- Ties the two carrying arms in the middle of a digging shell to its side plates.
- Along its axis, from the shell's middle: the arms, each 8 mm thick, lie between 29 and 37 mm on both sides. The side plates, 5 mm thick, have their inner faces at 160 mm.
- Its axis runs 78 mm behind the shell's pivot and 31 mm below it.
- The holes for it in arms and side plates are laser-cut to 34.05 mm.
- Share of the load: a stone at one corner puts 4.8 kN across it at a side plate, and the nearest arm holds it. Top and back plates take the twist.
- The shell must go into a trench 400 mm wide.
- Always in soil.
- 800 a year.

From side plate to arm the tube is a cantilever of about 125 mm, so 4.8 kN bends it with 600 N m. Standard DN25 pipe, 33.7 mm outside with a 4 mm wall, has a section modulus of 2,490 mm³ and sees 241 MPa: enough margin in S355. The next smaller pipe, 26.9 x 4, has 1,445 mm³. It would reach 415 MPa and yield.

A tube passes straight through round holes in all four plates and lines them up for welding. But standard pipe may be 0.5 mm over size: at 34.2 mm it is 0.15 mm too thick for the holes of 34.05 mm. The designer of the arms and side plates is therefore asked to cut all four to 34.5 mm, which leaves the thickest pipe 0.3 mm of play. The tube itself stays standard pipe. Its length of 340 mm leaves 5 mm proud of each side plate, room for a ring of weld round the outside. That still leaves 30 mm to each trench wall.

It needs one operation, a square saw cut at each end.

The part in CadQuery (millimetres):

```python
"""Cross tube."""

import cadquery as cq

SHELL_INSIDE = 320  # between the side plates
SIDE_T = 5
TUBE_D = 33.7
TUBE_WALL = 4
TUBE_PROUD = 5

TUBE_L = SHELL_INSIDE + 2 * (SIDE_T + TUBE_PROUD)

result = (
    cq.Workplane("XY")
    .workplane(offset=-TUBE_L / 2)
    .circle(TUBE_D / 2)
    .circle(TUBE_D / 2 - TUBE_WALL)
    .extrude(TUBE_L)
)
```
